- The turning shoulder of a palletizing robot: it carries the lower arm, its drive and the rear link that keeps the elbow level.
- Datum: waist axis, and the arm's mounting face at height 0. x points forward.
- Turntable below: two seats at height 197, y ±240, from x −235 to 185.
- Shoulder axis at x 255, height 750. The lower arm needs 400 mm between the sides. On the right a reducer (body 390, flange 440, 24 M12 on 415) seats at y −235. On the left a trunnion (pilot 320, 12 M12 on 358) seats at y 240.
- Rear link's pivot at x −220, height 1,010: lugs from y ±66 to ±100, bores 100.
- Spring pins at x 255, height 1,018, seated at y ±295. Strut pin at x −181, height 826, seated at y 109.
- Two motors, 180 square, stand at x −205, y ±100, up to height 642.
- Loads: 20 kN m at the shoulder; the link pulls forward with 40 kN. If the arm runs past its backward limit, two buffers on it strike the link's foot and the lugs, backward and 47° down, with up to 133 kN each.
- 300 a year.

Two cheeks, a fork behind them and seats on several axes make one iron casting, poured on its side round a core between the cheeks. Ductile iron also takes the reducer's 24 screws, in threads 25 mm deep.

The cheeks are 80 mm deep and lean forward from the legs to the shoulder. They are hollowed from inside, which leaves a rim and full metal round the big seats. Ten M20 from below hold the legs.

The rear link and the arm's backward stop decide the horn between the cheeks. Its pivot stands 450 mm above the horn's foot, so 40 kN twists that foot with 18 kN m. An open channel would yield to this easily, so the horn is hollow and a floor of 30 mm closes it to a box. Openings in floor and side let the harness through.

The arm's stop sizes the horn's ends. Both buffers together press with 266 kN, on a line 460 mm from the middle of the foot, and twist it with 122 kN m. Each end takes half. Ends of 90 by 130 mm would do for the link, but 61 kN m would shear them with some 250 MPa, and ductile iron yields at 150 to 190. So a thick root runs through the horn's foot from cheek to cheek. Where it enters them it is solid and measures about 120 by 170 mm, which brings the shear down to some 110 MPa. Its front slopes back, clear of the lower arm's hub.

A sloping wall joins the legs in front, and thin webs behind them shield the motors. The shoulder's seats are ground in line, because reducer and trunnion share one axis.

The model, in CadQuery:

```python
"""Turret."""

import math
import cadquery as cq

SHOULDER_X, SHOULDER_Z = 255, 750
LINK_X, LINK_Z = -475, 260  # the rear link's pivots, from the lower arm's
STOCK = 3  # on cast faces that are machined
DRAFT = 2
LEAD_IN = 1
PITCH = {10: 1.5, 12: 1.75, 20: 2.5, 24: 3}
TAP_DRILL = {10: 8.5, 12: 10.2, 20: 17.5, 24: 21}
DOWEL_D, DOWEL_DEPTH = 16, 15.5
GAUGE_D = 10  # each axis is zeroed by a gauge pin in two reamed holes, one on each side of the joint
TOOLING_D = 6.8  # through holes by which castings are screwed to the machine's table

# The shoulder's reducer; lengths run from its output face
REDUCER_BODY_D, REDUCER_FLANGE_D, REDUCER_FLANGE_FROM = 390, 440, 108
REDUCER_CASE_BOLTS = (415, 24, 7.5)  # circle, count, first angle

TABLE_Z = 197
CHEEK_IN, CHEEK_OUT, CHEEK_R = 200, 280, 262
SHOULDER_OUTPUT_Y = -127
BALANCER_Y, ANCHOR_RISE, ANCHOR_REACH = 350, 268, 55
STRUT_Y = 164
STRUT_FOOT = (-181, 826)
LUG_IN = 66
LUG_OUT = 100
LUG_R = 86
LUG_BORE = 100
CAP_D = 160
CAP_CIRCLE = 132


def top(z, x=0, y=0):
    return cq.Plane(origin=(x, y, z), xDir=(1, 0, 0), normal=(0, 0, 1))


def bottom(z, x=0, y=0):
    return cq.Plane(origin=(x, y, z), xDir=(1, 0, 0), normal=(0, 0, -1))


def right(y, x=0, z=0):
    return cq.Plane(origin=(x, y, z), xDir=(1, 0, 0), normal=(0, -1, 0))


def left(y, x=0, z=0):
    return cq.Plane(origin=(x, y, z), xDir=(1, 0, 0), normal=(0, 1, 0))


def front(x, y=0, z=0):
    return cq.Plane(origin=(x, y, z), xDir=(0, 1, 0), normal=(1, 0, 0))


def sides(y, x=0, z=0):
    return right(-y, x, z), left(y, x, z)


def polar(r, angle):
    return r * math.cos(math.radians(angle)), r * math.sin(math.radians(angle))


def ring(d, count, first=0):
    return [polar(d / 2, first + 360 * k / count) for k in range(count)]


def corners(w, h):
    return [(w / 2, h / 2), (-w / 2, h / 2), (-w / 2, -h / 2), (w / 2, -h / 2)]


CENTRE = [(0, 0)]


def drawn(face, bends):
    """Joins bends by straight lines. A bend is an arc (start, middle, end), or one point where it is sharp."""
    outline = cq.Workplane(face).moveTo(*bends[0][0])
    for k, (start, *arc) in enumerate(bends):
        if k:
            outline = outline.lineTo(*start)
        if arc:
            outline = outline.threePointArc(*arc)
    return outline.close()


def polygon(face, points):
    """An outline from corners (u, v), or (u, v, radius) where they are rounded."""
    bends = []
    for before, corner, after in zip([points[-1], *points], points, [*points[1:], points[0]]):
        if len(corner) == 2:
            bends.append([corner])
            continue
        here, radius = cq.Vector(*corner[:2]), corner[2]
        a = (cq.Vector(*before[:2]) - here).normalized()
        b = (cq.Vector(*after[:2]) - here).normalized()
        half = a.getAngle(b) / 2
        reach = radius / math.tan(half)
        middle = here + (a + b).normalized() * (radius / math.sin(half) - radius)
        bends.append([(p.x, p.y) for p in (here + a * reach, middle, here + b * reach)])
    return drawn(face, bends)


def oblong(face, w, h, r, at=(0, 0)):
    return polygon(face, [(at[0] + u, at[1] + v, r) for u, v in corners(w, h)])


def belt(face, circles, inset=0):
    """The outline that runs anticlockwise round circles (u, v, r) like a belt; a negative r is a hollow."""
    circles = [(u, v, r - inset) for u, v, r in circles]
    spans, bends = [], []
    for (ua, va, ra), (ub, vb, rb) in zip(circles, [*circles[1:], circles[0]]):
        spans.append(math.degrees(math.atan2(vb - va, ub - ua) - math.acos((ra - rb) / math.hypot(ub - ua, vb - va))))
    for k, (u, v, r) in enumerate(circles):
        come, go = spans[k - 1], spans[k]
        sweep = (go - come) % 360 if r > 0 else -((come - go) % 360)
        bends.append([(u + du, v + dv) for du, dv in (polar(r, come + sweep * t) for t in (0, 0.5, 1))])
    return drawn(face, bends)


def turned(profile, face):
    """Revolves a profile (r, z) about a face's normal."""
    half = cq.Plane(origin=face.origin, xDir=face.xDir, normal=-face.yDir)
    return polygon(half, profile).revolve(360, (0, 0, 0), (0, 1, 0))


def boss(face, d, depth, flare=3):
    """A drafted cast boss, with stock, under a face that is machined."""
    return turned([(0, -depth), (d / 2 + (depth + STOCK) * math.tan(math.radians(flare)), -depth), (d / 2, STOCK), (0, STOCK)], face)


def slab(outline, y0, y1, edge):
    """A cast plate of a side outline (x, z), drafted from y0 to y1, where its edge is rounded."""
    plate = outline.extrude(abs(y1 - y0), taper=DRAFT).faces("<Y").edges().fillet(edge)
    if y1 > y0:
        plate = plate.mirror("XZ")
    return plate.translate((0, y0, 0))


def seat(face, steps):
    """Bores (d, depth) on one axis. A depth of 0 faces the cast stock off."""
    profile, level = [(0, STOCK + 1)], STOCK + 1
    for d, depth in steps:
        mouth = min(level, 0)
        if depth + mouth > 2 * LEAD_IN:
            profile += [(d / 2 + LEAD_IN, z) for z in sorted({level, mouth}, reverse=True)] + [(d / 2, mouth - LEAD_IN)]
        else:
            profile.append((d / 2, level))
        level = -depth
        profile.append((d / 2, level))
    return turned([*profile, (0, level)], face)


def drilled(face, points, profile):
    """Like holes of a profile (r, z) in one face, whose normal points out of the metal."""
    drill = cq.Workplane("XZ").polyline(profile).close().revolve(360, (0, 0, 0), (0, 1, 0)).val()
    return cq.Workplane(face).pushPoints(points).eachpoint(lambda loc: drill.moved(loc), True)


def tapped(face, points, m, depth, through=0):
    """Threads to a depth; a drill that runs through has its own depth."""
    d = TAP_DRILL[m]
    end = through or depth + 3 * PITCH[m]
    tip = 0 if through else 0.3 * d
    return drilled(face, points, [(0, 0), (m / 2, 0), (m / 2, -depth), (d / 2, -depth), (d / 2, -end), (0, -end - tip)])


def dowelled(face, points, d, depth):
    pilot = d - 0.5
    return drilled(face, points, [(0, 0), (d / 2, 0), (d / 2, -depth), (pilot / 2, -depth), (0, -depth - 0.3 * pilot)])


def through_hole(face, d, depth):
    return cq.Workplane(face).circle(d / 2).extrude(-depth)


def tooling(y, depth, *places):
    return [through_hole(face, TOOLING_D, depth) for x, z in places for face in sides(y, x, z)]


def section(z, x0, x1, y0, y1, n, slope):
    """The outline across Z at z: x0 to x1 wide at y = 0, y0 to y1 deep. n: 2 an ellipse, 6 nearly square. Both halves lean in from y = 0 by slope, the draft."""
    x, half, edges = (x0 + x1) / 2, (x1 - x0) / 2, []
    for high in (y1, y0):
        lean = min(slope * abs(high), 0.6 * half)
        turns = [k * math.pi / 400 for k in range(401)]
        rise = [abs(math.sin(t)) ** (2 / n) if 0 < k < 400 else 0 for k, t in enumerate(turns)]
        fine = [(x + (half - lean * r) * math.copysign(abs(math.cos(t)) ** (2 / n), math.cos(t)), high * r) for t, r in zip(turns, rise)]
        run = [0]
        for a, b in zip(fine, fine[1:]):
            run.append(run[-1] + math.dist(a, b))
        inner = []
        for k in range(1, 12):
            s = run[-1] * k / 12
            i = max(j for j, length in enumerate(run) if length <= s)
            inner.append([a + (b - a) * (s - run[i]) / (run[i + 1] - run[i]) for a, b in zip(fine[i], fine[i + 1])])
        ways = [cq.Vector(-lean, way * high, 0).normalized() * (run[-1] / 12) for way in (1, -1)]
        spots = [cq.Vector(u, v, z) for u, v in (fine[0], *inner, fine[-1])]
        edges.append(cq.Edge.makeSpline(spots, tangents=ways, parameters=list(range(13)), scale=False))
    return cq.Wire.assembleEdges(edges)


def even(rows):
    """Rows at even steps, on curves that pass through the given ones and never overshoot them."""
    steps = [math.hypot(b[0] - a[0], max(abs(v - u) for u, v in zip(a[1:5], b[1:5]))) for a, b in zip(rows, rows[1:])]
    rates = [[(v - u) / h for u, v in zip(a, b)] for a, b, h in zip(rows, rows[1:], steps)]
    slopes = [rates[0], *([2 * p * q / (p + q) if p * q > 0 else 0 for p, q in zip(a, b)] for a, b in zip(rates, rates[1:])), rates[-1]]
    out, count = [], min(max(round(sum(steps) / 25), 16), 30)
    for i in range(count):
        s, k = i * sum(steps) / (count - 1), 0
        while k < len(steps) - 1 and s > steps[k]:
            s, k = s - steps[k], k + 1
        t, h = s / steps[k], steps[k]
        out.append([(1 + 2 * t) * (1 - t) ** 2 * a + t * (1 - t) ** 2 * h * p + t * t * (3 - 2 * t) * b + t * t * (t - 1) * h * q for a, b, p, q in zip(rows[k], rows[k + 1], slopes[k], slopes[k + 1])])
    return out


def limb(rows):
    """A smooth upright solid through rows (z, rear x, front x, right y, left y, fullness), drafted from y = 0."""
    rows = even(rows)
    near = [(rows[max(k - 1, 0)], rows[min(k + 1, len(rows) - 1)]) for k in range(len(rows))]
    steep = [min(math.hypot(1, max(abs(b[1] - a[1]), abs(b[2] - a[2])) / (b[0] - a[0])), 4) for a, b in near]
    return cq.Solid.makeLoft([section(*row, math.tan(math.radians(DRAFT)) * s) for row, s in zip(rows, steep)])


def eye(x, z, r, half):
    """The round end of a limb about its pivot, drafted both ways."""
    rim = r - half * math.tan(math.radians(1.5))
    return turned([(0, -half), (rim, -half, 10), (r, 0), (rim, half, 10), (0, half)], left(0, x, z))


LEG_Y, LEG_FROM, LEG_TO = (CHEEK_IN + CHEEK_OUT) / 2, -235, 185
LEG_BOLTS = [(x, y) for y in (-LEG_Y, LEG_Y) for x in (-180, -120, 30, 90, 150)]
LEG_DOWELS = [(-50, -LEG_Y), (-50, LEG_Y)]
SHOULDER = (SHOULDER_X, SHOULDER_Z)
LINK_FOOT = (SHOULDER_X + LINK_X, SHOULDER_Z + LINK_Z)
ANCHOR = (SHOULDER_X, SHOULDER_Z + ANCHOR_RISE)
CHEEK_BACK = [(*SHOULDER, CHEEK_R), (344, 1041, -41), (*ANCHOR, 50), (166, 1041, -41), (*SHOULDER, CHEEK_R), (-260, 830, -255), (60, 560, 150), (-520, 560, -400), (-160, 215, 75), (-215, 150, 30), (145, 150, 30), (330, 205, -150)]
CHEEKS = {-1: [*CHEEK_BACK, (434, 606, 60)], 1: [*CHEEK_BACK, (400, 330, -80), (465, 490, 62)]}  # right and left; the left one's chin hangs lower
SHIELD, SHIELD_T = [(-265, 262, 30), (-130, 262, 30), (-20, 660, 40), (-385, 630, 50)], 9  # a web behind each leg shields the waist motors
CHEEK_RIM, CHEEK_WEB_Y, SOLE_TOP = 20, 227, 248  # the cheeks are hollowed from inside
CHEEK_POCKET = [(-184, SOLE_TOP + 20, 20), (140, SOLE_TOP + 20, 20), (250, 455, 25), (20, 545, 25), (-40, 520, 25)]
HORN_Z = 560
HORN_ROWS = [(HORN_Z, -72, 50, -250, 250, 6), (650, -78, 28, -240, 240, 6), (730, -125, 28, -170, 170, 5), (820, -225, 5, -104, 104, 5), (920, -285, -60, -97, 97, 6), (1010, -304, -136, -94, 94, 7)]
HORN_FLOOR = 30  # closes the horn's foot to a box, which the rear link twists
# The arm's stop twists each end of the horn with 61 kN m. Its root, (x, z) at y = 0, is solid at the cheeks, and about 120 x 170 there
HORN_ROOT, HORN_ROOT_Y = [(-84, 568, 20), (92, 568, 20), (26, 754, 30), (-84, 684, 20)], 245
HORN_ROOM = [(HORN_Z + HORN_FLOOR, -46, 50, -185, 185, 5), (650, -54, 28, -175, 175, 5), (730, -97, 2, -105, 105, 4), (820, -195, -14, -70, 70, 4), (930, -265, -90, -58, 58, 4)]
HORN_INLET = [(-10, -30, 24), (-10, 12, 24)]  # the arm's harness goes in through the floor
HORN_WINDOW = [(-62, 745, 34), (-120, 830, 34)]  # the arm's harness comes out here
LEDGE_Z = 488
SHOULDER_GAUGE = polar(238, 62)  # from the axis, with the arm upright
GAUGE_AT = (SHOULDER_X + SHOULDER_GAUGE[0], SHOULDER_Z + SHOULDER_GAUGE[1])
APRON = [(146, TABLE_Z + 25, 8), (172, TABLE_Z + 25, 8), (212, 310, 60), (328, 442, 20), (362, 458, 8), (390, LEDGE_Z, 4), (300, LEDGE_Z, 6), (300, LEDGE_Z - 18, 6), (314, LEDGE_Z - 30, 6), (190, 322, 60)]  # the sloping wall between the legs, and the ledge over it
APRON_SLOT, APRON_SLOT_AT = (170, 196, 16), (-110, 340)  # beside the right leg, for a hand to reach the leads
TURRET_CABLE_HOLE = (10, 300)
CAP_BOLTS = ring(CAP_CIRCLE, 12, 15)
SHOULDER_FLANGE_Y = SHOULDER_OUTPUT_Y - REDUCER_FLANGE_FROM
TRUNNION_Y = 240
TRUNNION_PILOT_D = 320
TRUNNION_BOLTS = ring(358, 12, 15)
ANCHOR_SEAT_D = 60


def lug_cuts(x, z):
    """Both lugs of a fork, fine-bored and tapped for the pivot's flanges."""
    steps = [(CAP_D + 16, 0), (LUG_BORE, LUG_OUT - LUG_IN + 2)]
    return [cut for face in sides(LUG_OUT, x, z) for cut in (seat(face, steps), tapped(face, CAP_BOLTS, 10, 22))]


def anchor_cuts(face):
    return [seat(face, [(ANCHOR_SEAT_D + 26, 0)]), tapped(face, CENTRE, 24, 38, through=70)]


TURRET_CUTS = [
    *(oblong(face, LEG_TO - LEG_FROM + 50, 24, 10).extrude(CHEEK_OUT - CHEEK_IN + 2) for face in sides(CHEEK_IN - 1, (LEG_FROM + LEG_TO) / 2, TABLE_Z - 12)),  # the soles of the legs
    seat(right(-CHEEK_OUT, *SHOULDER), [(REDUCER_FLANGE_D + 4, CHEEK_OUT + SHOULDER_FLANGE_Y), (REDUCER_BODY_D, CHEEK_OUT - CHEEK_IN + 2)]),
    seat(left(CHEEK_OUT, *SHOULDER), [(REDUCER_FLANGE_D + 4, CHEEK_OUT - TRUNNION_Y), (TRUNNION_PILOT_D, CHEEK_OUT - CHEEK_IN + 2)]),
    tapped(right(SHOULDER_FLANGE_Y, *SHOULDER), ring(*REDUCER_CASE_BOLTS), 12, 25),
    tapped(left(TRUNNION_Y, *SHOULDER), TRUNNION_BOLTS, 12, 25),
    *lug_cuts(*LINK_FOOT),
    *(cut for face in (*sides(BALANCER_Y - ANCHOR_REACH, *ANCHOR), left(STRUT_Y - ANCHOR_REACH, *STRUT_FOOT)) for cut in anchor_cuts(face)),
    tapped(bottom(TABLE_Z), LEG_BOLTS, 20, 35),
    dowelled(bottom(TABLE_Z), LEG_DOWELS, DOWEL_D, DOWEL_DEPTH),
    through_hole(left(CHEEK_OUT, *GAUGE_AT), GAUGE_D, CHEEK_OUT - CHEEK_IN),
    *tooling(CHEEK_OUT, 35, (-120, 300), (110, 310), (200, 440), (-20, 510)),
    *tooling(CHEEK_OUT, 55, (88, 917), (422, 917)),
]


def cheek_side(way):
    """One cheek with its shield, hollowed from inside but for the shoulder's seat, the gauge's boss and the sole."""
    kept = (
        cq.Workplane(right(300, *SHOULDER)).circle((REDUCER_FLANGE_D + 20) / 2).extrude(600)
        .union(cq.Workplane(right(300, *GAUGE_AT)).circle(20).extrude(600))
        .union(cq.Workplane("XY").box(1000, 600, 2 * SOLE_TOP))
    )
    room = belt(right(0), CHEEKS[way], CHEEK_RIM).extrude(-way * CHEEK_WEB_Y).cut(kept)
    return (
        slab(belt(right(0), CHEEKS[way]), way * CHEEK_IN, way * CHEEK_OUT, 16)
        .union(slab(belt(right(0), SHIELD), way * CHEEK_IN, way * (CHEEK_IN + SHIELD_T), 4))
        .cut(room)
    )


turret = cheek_side(-1).union(cheek_side(1))

# The horn, and the rear link's lugs on it
turret = turret.union(limb(HORN_ROWS))
for way in (-1, 1):
    turret = turret.union(slab(polygon(right(0), HORN_ROOT), 0, way * HORN_ROOT_Y, 3))
turret = turret.union(eye(*LINK_FOOT, LUG_R + 2, LUG_OUT - 4))
for face in sides(LUG_OUT, *LINK_FOOT):
    turret = turret.union(boss(face, CAP_D + 4, 50))
turret = (
    turret.cut(limb(HORN_ROOM))
    .cut(belt(top(HORN_Z), HORN_INLET).extrude(HORN_FLOOR))
    .union(boss(left(STRUT_Y - ANCHOR_REACH, *STRUT_FOOT), 70, 52))
    .cut(belt(right(-40), HORN_WINDOW).extrude(150))
)
fork = [(-400, 915), (-150, 915, 60), (60, 960), (60, 1200), (-400, 1200)]  # the rear link's fork
turret = turret.cut(polygon(right(LUG_IN), fork).extrude(2 * LUG_IN))

# The apron between the legs
turret = turret.union(polygon(right(CHEEK_WEB_Y + 2), APRON).extrude(2 * (CHEEK_WEB_Y + 2)))
turret = turret.cut(oblong(front(100), *APRON_SLOT, APRON_SLOT_AT).extrude(300))
for way in (-1, 1):
    turret = turret.cut(slab(belt(right(0), CHEEK_POCKET), way * CHEEK_IN, way * (CHEEK_OUT - 26), 12))

# The balancers' anchors
for face in sides(BALANCER_Y - ANCHOR_REACH, *ANCHOR):
    turret = turret.union(boss(face, 66, 30, 12))
    turret = turret.cut(turned([(0, -80), (27, -80), (25, -54, 6), (0, -54)], face))

# The cast soles, with draft both ways
sole_z = TABLE_Z - STOCK - 3.6
turret = turret.cut(
    cq.Workplane("YZ", origin=(-500, 0, 0))
    .polyline([(0, sole_z), (300, sole_z + 5.5), (300, sole_z - 200), (-300, sole_z - 200), (-300, sole_z + 5.5)])
    .close()
    .extrude(1000)
)
turret = turret.cut(turned([(0, 1), (27, 1), (24, -30), (0, -30)], right(-CHEEK_OUT, *TURRET_CABLE_HOLE)))

for cut in TURRET_CUTS:
    turret = turret.cut(cut)

result = turret
```
